A truck's fork has a removable stainless cover that stops short of the painted steel carriage. The strip between them must be closed, so that no finger or dirt gets in. Please design the closing piece; we need 90 a year.

Datum is the fork's top face and centre line. The cover is 320 mm wide over its sides, which reach 76 mm down, with outer bends of 9 mm radius. Its end stands 26 mm from the carriage plate's face. Two steel tines run beneath, with their tops 4 mm below datum and their outer faces 150 mm from centre. The carriage plate, of structural steel, is joined to the tines.

Cages stop before they reach this strip, so it carries no load beyond a knock or a boot. The cover has to come off without disturbing it. The store is damp.

The strip belongs to the carriage and not to the cover, because the cover must come off. That decides the material: S235 welds to the carriage plate and is painted with it, where stainless would need a mixed weld.

Its shape continues the cover: a channel 320 mm wide and 76 mm high, folded from 4 mm sheet with a 5 mm inner radius, so the outer bends line up at 9 mm. With 4 mm of thickness the top also rests on the tines, which carry a boot. The sides clear the tines by 6 mm.

It is 25 mm long. Welded to the carriage plate, it leaves a 1 mm joint to the cover, enough for the cover to lift off and too narrow for a finger. Dirt finer than 1 mm would still get through, so the joint is filled, across the top and down both sides, with a bead of silicone once the cover is screwed down. It is of the neutral-curing kind, which gives off no acid to rust the steel. A knife cuts it when the cover comes off, and a new bead is laid when the cover is back. Two bends in a laser-cut strip are all it takes.

CAD program (CadQuery, mm):

```python
"""Fork heel, drawn where it sits on the truck with the fork raised: z = 0 is the floor, and the brief's datum, the fork's top face, lies at z = 306.
The cover ends at x = -54, and the carriage plate's face is at x = -28.
The joint of 1 to the cover is filled with silicone once the cover is screwed down."""

import cadquery as cq

FORK_TOP, FORK_LOW, FORK_HALF, FORK_T = 306, 230, 160, 4
FORK_ROOT = -54
PLATE_X = -28


def rounded_block(half, top, radius):
    """A block between the cover joint and the carriage plate, with its two upper edges rounded."""
    path = [(half, FORK_LOW), (half, top), (-half, top), (-half, FORK_LOW)]
    return (
        cq.Workplane("YZ", origin=(FORK_ROOT + 1, 0, 0))
        .polyline(path)
        .close()
        .extrude(PLATE_X - (FORK_ROOT + 1))
        .edges("|X and >Z")
        .fillet(radius)
    )


bend = FORK_T + 1  # inner bend radius
heel = rounded_block(FORK_HALF, FORK_TOP, bend + FORK_T).cut(
    rounded_block(FORK_HALF - FORK_T, FORK_TOP - FORK_T, bend)
)

result = heel
```
